Elbow and forearm of a welding robot. Its mass hangs on the shoulder drive, so it should be light. Datum: elbow axis in the arm's middle plane; x along the forearm, y left, z up (mm).
- Elbow reducer, from the right: seat at y −68, spigot 133 × 10, flange 163, sixteen M6 on a 150 circle. Peak 750 N m.
- Elbow motor, from the left: seat at y −38, pilot 95, four M6 on 115, body 130 across.
- Forearm drive: seat at x 321, z 20, pilot 74, twelve M3 on 84. It reaches 118 back.
- The link's 20 mm rib, at radius 105, is stopped 1.2° beyond −137° and +163° (0° with the forearm in line with the link), by cups taking 20 kN.
- Wire feeder, 10 kg: M6 at x 96 and 210, y ±24, z 88.
- Conduit bracket: M5 at 46 × 50 near (162, −69, 22), on a face that looks straight right, the pattern turned 11° in that face, front end down; wires enter there, and are plugged together inside by hand.
- Harness clips: M6 below at (153, −13, −47) and inside at (143, −34, 3). Earth screw: M5 inside at (152.5, −46, 36).
- Gauge pins, 6 mm, which set the joints: at (0, −90, −105) with the elbow at +90°, and at (321, 0, −36) with the wrist at 0°.
- 1,000 yearly.

Mass decides the material: A356, hardened to T6, sand cast and milled. The forearm is a hollow tube with walls of about 6 mm near its front, where it carries only the wrist.

The elbow motor and its reducer sit back to back on one axis. A web between them carries both seats, with a 136 mm pocket for the motor on one side and a 167 mm bore for the reducer on the other. The ring round that bore is about 11 mm thick. The M6 threads in the reducer's seat are 18 mm deep, three diameters, because they are cut in aluminium.

The rib's two end positions lie only about 58° apart, on the forearm's side of the axis, so one solid block between them backs both stops and leads 20 kN into the ring.

Plugs are joined through a round 64 mm hatch on the left, opposite the bracket's pad. Wires enter by a 22 mm hole in that pad. Four bosses carry the feeder.

The part in CadQuery (millimetres):

```python
"""Elbow housing."""

import math
import cadquery as cq

ELBOW_OFFSET = 20
A3_LIMITS = (-137, 163)
A3_MASTERED = 90  # here a gauge pin passes the hole or notch in both halves of the joint
GAUGE_D = 6
PITCH = {3: 0.5, 4: 0.7, 5: 0.8, 6: 1}


def facing(way, x=0, y=0, z=0):
    """A plane through a point that looks along an axis."""
    normal = tuple((1 if way[0] == "+" else -1) * (way[1] == a) for a in "XYZ")
    return cq.Plane((x, y, z), (0, 1, 0) if way[1] == "X" else (1, 0, 0), normal)


def polar(r, angle):
    return r * math.cos(math.radians(angle)), r * math.sin(math.radians(angle))


def ring(d, count, start=0):
    return [polar(d / 2, start + 360 * k / count) for k in range(count)]


def grid(xs, ys):
    return [(x, y) for x in xs for y in ys]


def put(shape, face, spots=((0, 0),)):
    """Copies of a shape at spots on a face."""
    return cq.Workplane().newObject([shape.val().moved(face.location * cq.Location((x, y, 0))) for x, y in spots])


def turned(*profile):
    """A solid of revolution about z from (radius, z) corners."""
    return cq.Workplane("XZ").polyline(profile).close().revolve(360, (0, 0, 0), (0, 1, 0))


def rod(d, z0, z1):
    return turned((0, z0), (d / 2, z0), (d / 2, z1), (0, z1))


def seat(d, depth, lead=0.5):
    """The room of a bore under z = 0, with its lead-in chamfer."""
    return turned((0, -depth), (d / 2, -depth), (d / 2, -lead), (d / 2 + lead, 0), (0, 0))


def boss(d, height, draft=5):
    """A cast boss whose top, d across, lies on z = 0."""
    return turned((0, 0), (d / 2, 0), (d / 2 + height * math.tan(math.radians(draft)), -height), (0, -height))


def blend(casting, shape, r):
    """Adds a shape to a casting, and rounds the edges where the two meet."""

    def shared(edge):
        middle = cq.Vertex.makeVertex(*edge.positionAt(0.5).toTuple())
        return all(part.val().distance(middle) < 0.01 for part in (casting, shape))

    return casting.union(shape).edges().filter(shared).fillet(r)


def prism(corners, z0, z1, r):
    return cq.Workplane(origin=(0, 0, z0)).polyline(corners).close().extrude(z1 - z0).edges("|Z").fillet(r)


def drilled(face, spots, d, depth):
    """Through holes under a face."""
    return put(rod(d, -depth, 0), face, spots)


def tapped(face, spots, d, depth):
    """Blind threads under a face. A blind thread is drilled three pitches deeper."""
    drill, deep = d - PITCH[d], depth + 3 * PITCH[d]
    tip = deep + drill / 2 * math.tan(math.radians(20))
    return put(turned((0, 0), (d / 2, 0), (d / 2, -depth), (drill / 2, -depth), (drill / 2, -deep), (0, -tip)), face, spots)


def section(x, y0, y1, z0, z1, n, mid, slope):
    """The outline across X at x: y0 to y1 wide at height mid, z0 to z1 high. n: 2 an ellipse, 6 nearly square. Both halves lean in by slope."""
    y, half, edges = (y0 + y1) / 2, (y1 - y0) / 2, []
    for high in (z1 - mid, z0 - mid):
        lean = slope * abs(high)
        turns = [k * math.pi / 400 for k in range(401)]
        rise = [abs(math.sin(t)) ** (2 / n) if 0 < k < 400 else 0 for k, t in enumerate(turns)]
        fine = [(x, y + (half - lean * r) * math.copysign(abs(math.cos(t)) ** (2 / n), math.cos(t)), mid + high * r) for t, r in zip(turns, rise)]
        run = [0.0]
        for a, b in zip(fine, fine[1:]):
            run.append(run[-1] + math.dist(a, b))
        points = [cq.Vector(fine[0])]
        for k in range(1, 12):
            s = run[-1] * k / 12
            i = sum(v <= s for v in run) - 1
            a, b = cq.Vector(fine[i]), cq.Vector(fine[i + 1])
            points.append(a + (b - a) * ((s - run[i]) / (run[i + 1] - run[i])))
        points.append(cq.Vector(fine[-1]))
        ways = [cq.Vector(0, -lean, way * high).normalized() * (run[-1] / 12) for way in (1, -1)]
        edges.append(cq.Edge.makeSpline(points, tangents=ways, parameters=[float(k) for k in range(13)], scale=False))
    return cq.Wire.assembleEdges(edges)


def even(rows, count=14):
    """Rows at even steps, on curves that pass through the given ones and never overshoot them."""
    steps = [math.hypot(b[0] - a[0], max(abs(v - u) for u, v in zip(a[1:5], b[1:5]))) for a, b in zip(rows, rows[1:])]
    rates = [[(v - u) / h for u, v in zip(a, b)] for a, b, h in zip(rows, rows[1:], steps)]
    slopes = [rates[0], *([2 * p * q / (p + q) if p * q > 0 else 0 for p, q in zip(a, b)] for a, b in zip(rates, rates[1:])), rates[-1]]
    out = []
    for i in range(count):
        s, k = i * sum(steps) / (count - 1), 0
        while k < len(steps) - 1 and s > steps[k]:
            s, k = s - steps[k], k + 1
        t, h = s / steps[k], steps[k]
        weights = (1 + 2 * t) * (1 - t) ** 2, t * t * (3 - 2 * t), t * (1 - t) ** 2 * h, t * t * (t - 1) * h
        out.append([sum(w * v for w, v in zip(weights, values)) for values in zip(rows[k], rows[k + 1], slopes[k], slopes[k + 1])])
    return out


def body(rows, draft=1.5):
    """A smooth solid along X through rows (x, y0, y1, z0, z1, n, mid); mid may be left off."""
    rows = [(*r[:6], r[6] if len(r) > 6 else (r[3] + r[4]) / 2) for r in rows]
    return cq.Workplane(obj=cq.Solid.makeLoft([section(*r, math.tan(math.radians(draft))) for r in even(rows)]))


SEAM, SEAM_R = 321, 57
ELBOW_ROWS = [(-12, -62, 40, -66, 73, 2.8, ELBOW_OFFSET), (50, -70, 50, -62, 79, 2.7, ELBOW_OFFSET), (110, -67, 56, -48, 79, 2.6, ELBOW_OFFSET), (180, -61, 58, -41, 79, 2.4, ELBOW_OFFSET),
              (250, -58, 58, -38, 78, 2.15, ELBOW_OFFSET), (SEAM + 6, -SEAM_R, SEAM_R, ELBOW_OFFSET - SEAM_R, ELBOW_OFFSET + SEAM_R, 2, ELBOW_OFFSET)]
RING_R, RING_FACE, RING_BACK = 95, 90, -56
A3_AXIS = facing("-Y")

EASE = 0.05  # a milled register of 95 or over, which takes a bought unit, is bored so much over its nominal size
BUFFER_T = 4
OVERRUN = 1.2
A3_STOP_L = 21 + BUFFER_T
MOTOR_PILOT = 95
SPIGOT_D, SPIGOT = 133, 10
A4_BODY = 74
CLIP_SCREW = 19
PILOT_DEPTH = 3.5

A3_SEAT, A3_MOTOR_Y = 68, 38
A3_STOP_R = 105
A3_RIB_W = 20
RING_BORE, MOTOR_POCKET, A3_FLOOR, A3_MOTOR_BORE = 167, 136, A3_SEAT - SPIGOT - 1, MOTOR_PILOT - 3
A3_CASE_FACE = facing("-Y", y=-A3_SEAT)
A3_MOTOR_FACE = facing("+Y", y=-A3_MOTOR_Y)
A4_AXIS = facing("+X", SEAM, 0, ELBOW_OFFSET)
PAD_TURN, CLIP_TURN = math.radians(11), math.radians(112)
BRACKET_PAD = cq.Plane((162, -69, 22), (math.cos(PAD_TURN), 0, -math.sin(PAD_TURN)), (0, -1, 0))
EARTH_SPOT, EARTH_DEPTH = (-12, 12), 23
HATCH = facing("+Y", 160, 61, ELBOW_OFFSET)
HATCH_D = 64
HATCH_COVER_D = 88
FEEDER_FACE = facing("+Z", z=88)
FEEDER_SPOTS = grid((96, 210), (-24, 24))
ELBOW_CLIP = cq.Plane((135, -20, -47), (math.cos(CLIP_TURN), math.sin(CLIP_TURN), 0), (0, 0, -1))
INNER_CLIP = facing("+Y", 143, -34, 3)  # holds the wrist's harness where it starts to twist
A3_LUG_TOP, A3_LUG_FACE = 121, A3_RIB_W / 2 + A3_STOP_L
A3_STOPS = [(cq.Location((0, 0, 0), (0, 0, 1), limit - 180 + side * OVERRUN), side) for limit, side in zip(A3_LIMITS, (-1, 1))]  # the link arm's way at each stop, and the buffer's side
GAUGE_DEPTH = 14

# The forearm and the ring of the A3 joint
corners = [(0, RING_BACK), (74.5, RING_BACK), (78, 26), (RING_R, 70), (RING_R - 0.5, RING_FACE), (0, RING_FACE)]
half = cq.Sketch().polygon([*corners, corners[0]])
for corner, r in zip(corners[1:5], (1.5, 60, 30, 5)):
    half = half.vertices(cq.selectors.NearestToPointSelector((*corner, 0))).fillet(r).reset()
a3_ring = cq.Workplane("XZ").placeSketch(half).revolve(360, (0, 0, 0), (0, 1, 0))
elbow = blend(body(ELBOW_ROWS), put(a3_ring, A3_AXIS), 10)

# Bosses and pads
for spot in FEEDER_SPOTS:
    elbow = blend(elbow, put(boss(22, 22), FEEDER_FACE, [spot]), 4)
pad = (
    cq.Workplane(origin=(0, 0, -30))
    .sketch().rect(74, 76).vertices().fillet(10).finalize()
    .extrude(30, taper=5)
    .faces(">Z").edges().fillet(2)
)
elbow = blend(elbow, put(pad, BRACKET_PAD), 5)
clip_pad = (
    cq.Workplane(origin=(0, CLIP_SCREW / 2, -14))
    .sketch().rect(26, CLIP_SCREW + 20).vertices().fillet(8).finalize()
    .extrude(14, taper=3)
)
elbow = elbow.union(put(clip_pad, ELBOW_CLIP)).union(put(boss(HATCH_COVER_D, 28), HATCH))

# The block that backs both stops
for reach, z0, z1 in (((72, 114), 44, RING_FACE - 1), ((86, 118), RING_FACE - 1, A3_LUG_TOP)):
    corners = [(turn * cq.Location((x, side * A3_LUG_FACE, 0))).toTuple()[0][:2] for turn, side in A3_STOPS for x in reach[::side]]
    elbow = elbow.union(put(prism(corners, z0, z1, 2), A3_AXIS))
gauge_lug = prism([(68, -30), (A3_STOP_R + 9, -7), (A3_STOP_R + 9, 7), (68, 30)], RING_FACE - GAUGE_DEPTH, RING_FACE, 6)
elbow = elbow.union(put(gauge_lug.rotate((0, 0, 0), (0, 0, 1), A3_MASTERED - 180), A3_AXIS))

# The hollow of the forearm, and the pocket of the A3 motor
earth_boss = boss(14, 10, draft=10).rotate((0, 0, 0), (1, 0, 0), 180).translate((*EARTH_SPOT, -EARTH_DEPTH))
hollow = (
    body([(80, -52, 45, -46, 69, 2.5), (130, -53, 50, -38, 69, 2.3), (200, -52, 52, -34, 70, 2.2), (250, -52, 52, -32, 72, 2.15), (SEAM - 18, -51, 51, -31, 71, 2)])
    .union(put(rod(HATCH_D, -30, 1), HATCH))
    .cut(put(earth_boss, BRACKET_PAD))
    .cut(put(boss(16, 22), INNER_CLIP))
)
pocket = turned((0, RING_BACK - 1), (MOTOR_POCKET / 2 + 2, RING_BACK - 1), (MOTOR_POCKET / 2, A3_MOTOR_Y - 3), (0, A3_MOTOR_Y - 3))
elbow = elbow.cut(hollow).cut(put(pocket, A3_AXIS))

# Milled seats
elbow = (
    elbow.cut(put(rod(130, 0, 10), A4_AXIS))
    .cut(put(seat(A4_BODY, 24), A4_AXIS))
    .cut(put(rod(RING_BORE, A3_SEAT, RING_FACE + 2), A3_AXIS))
    .cut(put(seat(SPIGOT_D + EASE, A3_SEAT - A3_FLOOR), A3_CASE_FACE))
    .cut(put(rod(MOTOR_POCKET - 3, 0, 5), A3_MOTOR_FACE))
    .cut(put(seat(MOTOR_PILOT + EASE, PILOT_DEPTH), A3_MOTOR_FACE))
    .cut(put(rod(A3_MOTOR_BORE, -24, 0), A3_MOTOR_FACE))
)

# Holes and threads
buffer_faces = [
    cq.Plane(A3_AXIS.location * turn * cq.Location((A3_STOP_R - 5, side * A3_LUG_FACE, A3_LUG_TOP - 14), (1, 0, 0), 90 * side))
    for turn, side in A3_STOPS
]
for holes in (
    tapped(FEEDER_FACE, FEEDER_SPOTS, 6, 14),
    tapped(A3_CASE_FACE, ring(150, 16, 180 / 16), 6, 18),
    tapped(A3_MOTOR_FACE, ring(115, 4, 45), 6, 12),
    *[tapped(face, [(0, 0)], 6, 16 - 3 + 2 * PITCH[6]) for face in buffer_faces],
    tapped(A4_AXIS, ring(84, 12), 3, 9),
    tapped(BRACKET_PAD, grid((-22, 24), (-24, 26)), 5, 9),
    drilled(BRACKET_PAD, [(10, 11)], 22, 22),
    tapped(HATCH, ring(76, 4, 45), 4, 8),
    drilled(ELBOW_CLIP, [(0, CLIP_SCREW)], 6, 13),
    tapped(INNER_CLIP, [(0, 0)], 6, 12),
    drilled(BRACKET_PAD, [EARTH_SPOT], 5, EARTH_DEPTH),
    drilled(facing("-Y", y=-RING_FACE), [polar(A3_STOP_R, A3_MASTERED - 180)], GAUGE_D, GAUGE_DEPTH),
    drilled(A4_AXIS, [(0, 1 - SEAM_R)], GAUGE_D, 6),
):
    elbow = elbow.cut(holes)

result = elbow
```
